When an airliner's landing gear is down, lock links hold its braces straight. Each link swings on an upright pin, and this part carries that pin on the gear leg.

- The leg offers two upright lugs with 44 mm between them. They are crossed by level bolts of 25.4 mm and, 92 mm lower, 22.2 mm. The lugs end 34 mm outside the bolts' line.
- The pin is 45 mm in diameter. Its axis is upright, 86 mm outside the bolts' line, and it needs support from 45 mm above the upper bolt to 134 mm below it.
- The link pulls with up to 60 kN, in the worst case sideways.
- Exposed to rain, de-icing fluid and runway grit.
- 80 a year.

The pin needs a long upright tube and the lugs need a flat tongue, so the part is those two joined. Cut from a block, it would lose more than half the metal. It is therefore cast in 42CrMo4, with a core for the bore, then drilled, hardened, ground and painted.

The tube is 84 mm outside, a wall of 19.5 mm round the 45 mm bore, with a 92 mm collar on its top 45 mm. It is 179 mm long.

The tongue is 164 mm tall and 37.8 mm thick. A sideways pull bends it just outside the lugs: 60,000 × 52 / 39,000 = 80 MPa. Round each bolt hole a 66 mm pad stands 3 mm proud on both sides. Only these pads and the bore need grinding. They measure 43.8 mm across, 0.2 mm less than the gap. The holes are 26 and 22.5 mm.

The model, in CadQuery:

```python
"""Downlock socket."""

import cadquery as cq

END_PLAY = 0.2
PAD = 3  # a ground pad on each side of each eye
HOLE_78 = 22.5
HOLE_1 = 26
SOCKET_PITCH = 92
SOCKET_REACH = 86
SOCKET_TONGUE = 44
SOCKET_ENDS = (-134, 45)
SOCKET_D, SOCKET_BORE, SOCKET_COLLAR = 84, 45, (92, 45)

TONGUE_Z = (SOCKET_TONGUE - END_PLAY) / 2
EYES = [(0, 0), (0, -SOCKET_PITCH)]
EYE_R = 36

(low, high), (collar_d, h) = SOCKET_ENDS, SOCKET_COLLAR

# The socket runs along y, with its collar at the high end
barrel = (
    cq.Workplane("XZ", origin=(SOCKET_REACH, high - h, 0))
    .circle(SOCKET_D / 2)
    .extrude(high - h - low)
    .edges("<Y")
    .fillet(4)
)
collar = (
    cq.Workplane("XZ", origin=(SOCKET_REACH, high, 0))
    .circle(collar_d / 2)
    .extrude(h)
    .edges(">Y")
    .fillet(3)
    .edges("<Y")
    .fillet(2)
)

# A plate that runs from round eyes to a straight root
plate = (
    cq.Workplane("XY", origin=(-EYE_R, -SOCKET_PITCH - EYE_R, 0))
    .box(
        SOCKET_REACH + EYE_R,
        SOCKET_PITCH + 2 * EYE_R,
        2 * (TONGUE_Z - PAD),
        centered=(False, False, True),
    )
    .edges("|Z and <X")
    .fillet(EYE_R)
)
pads = cq.Workplane("XY").pushPoints(EYES).circle(EYE_R - PAD).extrude(TONGUE_Z, both=True)

bore = (
    cq.Workplane("XZ", origin=(SOCKET_REACH, high + 1, 0))
    .circle(SOCKET_BORE / 2)
    .extrude(high - low + 2)
)

result = barrel.union(collar).union(plate).union(pads).cut(bore)

for eye, d in zip(EYES, (HOLE_1, HOLE_78)):
    result = result.cut(
        cq.Workplane("XY").center(*eye).circle(d / 2).extrude(TONGUE_Z + 1, both=True)
    )
```
